- A floor stand for a pipe trimmer and a hot plate has a front and a back frame. This part braces them on one side, and covers the lower part of that side.
- The frames are 5 mm steel plates, 345 mm apart between their inner faces. Their outer edges lie 390 mm from the stand's middle.
- Tubes already join the frames 27 mm and 356 mm above the ground.
- The trimmer's housing is round here, with a radius of 305 mm and its centre 356 mm above the ground. Its forks, which sit on the upper tubes, reach down to 311 mm above the ground, just inside this part. On one side of the stand the trimmer's latch hangs straight over this part, down to 280 mm above the ground.
- The parked tools weigh 92 kg. Allow a push from front or back equal to that weight, 900 N, at the upper tubes; each side takes half.
- The stand is dragged over rough ground and left in the rain.
- 300 a year are needed.

Tubes alone would let the two frames lean over together, since only their end welds resist it. A flat sheet between the frames stops that with its height. It measures 345 × 160 mm and is welded along both upright edges.

Half the push, 450 N, acts 329 mm above the foot tubes and gives 148 N m, or 74 N m at each upright edge. The bending stress is 74,000 / (4 × 160² / 6) = 4 MPa, so strength would allow a thinner sheet. At 4 mm it is close to the frames' 5 mm, which makes the fillet welds easy, and it stands up to kicks and stones.

The sheet sits 8 mm inside the frames' outer edges, which leaves a ledge for the outer weld and keeps 88 mm to the round part of the trimmer's housing.

It covers the side from 90 to 250 mm above the ground, which leaves 30 mm under the trimmer's latch and 61 mm under its forks; higher up, the side stays open. A plain laser-cut rectangle in S235 is all this takes, painted with the welded stand against the rain.

The model, in OpenSCAD:

```openscad
// Stand side, drawn lying flat: x runs from the front frame to the back one,
// y upward from the lower edge, which is 90 above the ground.

$fn = 96;

STAND_DEPTH = 350;
STAND_T = 5;
SIDE_T = 4;

cube([STAND_DEPTH - STAND_T, 160, SIDE_T]);
```
